- Closes the filler opening in a spray tank's lid. Opened with wet gloves, many times a day, and must not get lost.
- Datum: centre of the opening, at the top of its neck.
- Opening: 52.2 mm across at the top, slightly wider below. The neck is 57 mm outside. The lid round it lies 10 mm lower, but 6 mm on a band 40 mm wide that runs through the centre along the pin, and 4 mm from 41 mm out toward the hinge and opposite it.
- Hinge: a 3 mm pin, 51 mm from the centre and 3 mm above the datum, between two lugs 18.4 mm apart.
- Air must enter as the tank empties at 14 L/min, but no liquid may splash out. A bought duckbill valve does this; it snaps into a 6 mm hole in a 3 mm wall.
- Sun, crop chemicals, 0 to 40 °C.
- 2,000 a year.

If the cap itself is rubber, it needs no separate seal, latch or spring. EPDM stands sun and most crop chemicals, and a press mould with one side pin forms everything, including the hinge hole.

- A ring-shaped plug, 53.2 mm across, is about 1 mm larger than the opening. It is pushed in, and holds and seals by its own squeeze. It reaches 4 mm down, and its lower half tapers so that it finds the hole. Round the plug a flat seat, 59 mm across, lies on the neck's top and stops the cap there. Without it the hollow underneath would leave 4 mm over the neck, and a hard push would sink the side away from the hinge by up to 4 mm, until its corner lay on the lid and only 6 to 7 mm were left beside that corner, too little for a gloved finger.
- The top is a rounded hexagon, 78 mm across flats. It overhangs the neck by about 10 mm all round. The corner opposite the hinge has only 4 mm under it, but along the flats on both sides of that corner the lid lies 10 mm lower, so gloved fingertips get under the edge there.
- The body is 9 mm high but hollow underneath and sunk on top. The 3 mm wall left at the centre takes the duckbill.
- A lug 18 mm wide reaches out to the pin, with a 3.1 mm hole, and keeps the cap on the lid.

The part in build123d (millimetres):

```python
"""Filler cap. The brief's datum lies at z = 775 here, and the hinge is toward +y."""

import math
from build123d import *

X = Vector(1, 0, 0)
Z = Vector(0, 0, 1)
CUT = Mode.SUBTRACT


def tan(angle):
    return math.tan(math.radians(angle))


def polar(radius, angle):
    return radius * math.cos(math.radians(angle)), radius * math.sin(math.radians(angle))


def ring_of(radius, count, start=0):
    return [polar(radius, start + 360 * k / count) for k in range(count)]


def outline(points, radius=0):
    """A polygon whose corners are rounded by their third number, or else by radius."""
    if sum(a[0] * b[1] - b[0] * a[1] for a, b in zip(points, [*points[1:], points[0]])) < 0:
        points = points[::-1]
    bends = []
    for before, p, after in zip([points[-1], *points], points, [*points[1:], points[0]]):
        at, r = Vector(p[:2]), p[2] if len(p) > 2 else radius
        back, on = (Vector(before[:2]) - at).normalized(), (Vector(after[:2]) - at).normalized()
        half = math.radians(back.get_angle(on)) / 2
        bends.append((at + back * (r / math.tan(half)), at + (back + on).normalized() * (r / math.sin(half) - r), at + on * (r / math.tan(half))) if r else (at, at, at))
    edges = []
    for (start, middle, end), (following, _, _) in zip(bends, [*bends[1:], bends[0]]):
        if (end - start).length > 1e-6:
            edges.append(Edge.make_three_point_arc(start, middle, end))
        if (following - end).length > 1e-6:
            edges.append(Edge.make_line(end, following))
    return Face(Wire(edges))


def oblong(x0, x1, y0, y1, radius=0):
    return outline([(x0, y0), (x1, y0), (x1, y1), (x0, y1)], radius)


def prism(face, start, end, draft=0, plane=Plane.XY):
    """A sketch extruded from one level of a plane to another; with draft it narrows as it goes."""
    solid = extrude(face, abs(end - start), dir=Z, taper=draft, mode=Mode.PRIVATE).solid()
    return plane.offset(start).location * (solid if end > start else solid.mirror(Plane.XY))


def pad(face, start, end, draft=0, plane=Plane.XY, mode=Mode.ADD):
    add(prism(face, start, end, draft, plane), mode=mode)


def post(at, along, d, length, draft=0, mode=Mode.ADD):
    """A round boss, pin or hole that starts at a point with diameter d."""
    plane = Plane(at, z_dir=along)
    add(Solid.make_cone(d / 2, d / 2 - length * tan(draft), length, plane) if draft else Solid.make_cylinder(d / 2, length, plane), mode=mode)


def bore(at, along, d, length, draft=0):
    post(at, along, d, length, draft, CUT)


def turned(profile, mode=Mode.ADD, at=Location()):
    """Revolves a profile of (radius, z) about z."""
    revolve(at * (Plane.XZ * outline(profile)), Axis.Z.located(at), mode=mode)


def rib(start, end, thick, low, high, draft=0.5):
    """A straight rib that stands on the level low."""
    run = Vector(end) - Vector(start)
    pad(oblong(0, run.length, -thick / 2, thick / 2), low, high, draft, Plane(start, x_dir=run, z_dir=Z))


LID_PIN_D = 3
FILLER_D, FILLER_TOP = 52, 775
CAP_PIN, CAP_LUG, CAP_ACROSS, CAP_TOP = (51, 778), 9, 90, 784
VENT_D = 6


def cap_pin_core():
    return Solid.make_cylinder(LID_PIN_D / 2 + 0.05, 80, Plane((-CAP_LUG, *CAP_PIN), z_dir=X))


y, z = CAP_PIN
face = outline(ring_of(CAP_ACROSS / 2, 6, 30), 9)
with BuildPart() as cap:
    pad(face, FILLER_TOP, CAP_TOP, 8)
    pad(offset(face, -5.5, mode=Mode.PRIVATE).face(), CAP_TOP, CAP_TOP - 2, 20, mode=CUT)
    pad(offset(face, -3.2, mode=Mode.PRIVATE).face(), FILLER_TOP, CAP_TOP - 5, 8, mode=CUT)
    # the plug, and round it the seat that lies on the neck's top
    turned([(FILLER_D / 2 + 3.7, CAP_TOP - 4), (FILLER_D / 2 + 3.5, FILLER_TOP), (FILLER_D / 2 + 0.6, FILLER_TOP), (FILLER_D / 2 + 0.6, FILLER_TOP - 2), (FILLER_D / 2 - 0.8, FILLER_TOP - 4), (FILLER_D / 2 - 2.2, FILLER_TOP - 4), (FILLER_D / 2 - 2.6, CAP_TOP - 4)])
    pad(outline([(CAP_ACROSS / 2 - 5, z - 3), (y + 3.6, z - 3, 2.8), (y + 3.6, z + 3.6, 3.4), (CAP_ACROSS / 2 - 5, z + 3.6)]), -CAP_LUG, CAP_LUG, plane=Plane.YZ)
    rib((-20, -17), (20, -17), 2, CAP_TOP - 2, CAP_TOP - 0.8, 15)
    bore((0, 0, CAP_TOP), -Z, VENT_D, 6)
    add(cap_pin_core(), mode=CUT)

result = cap.part
```
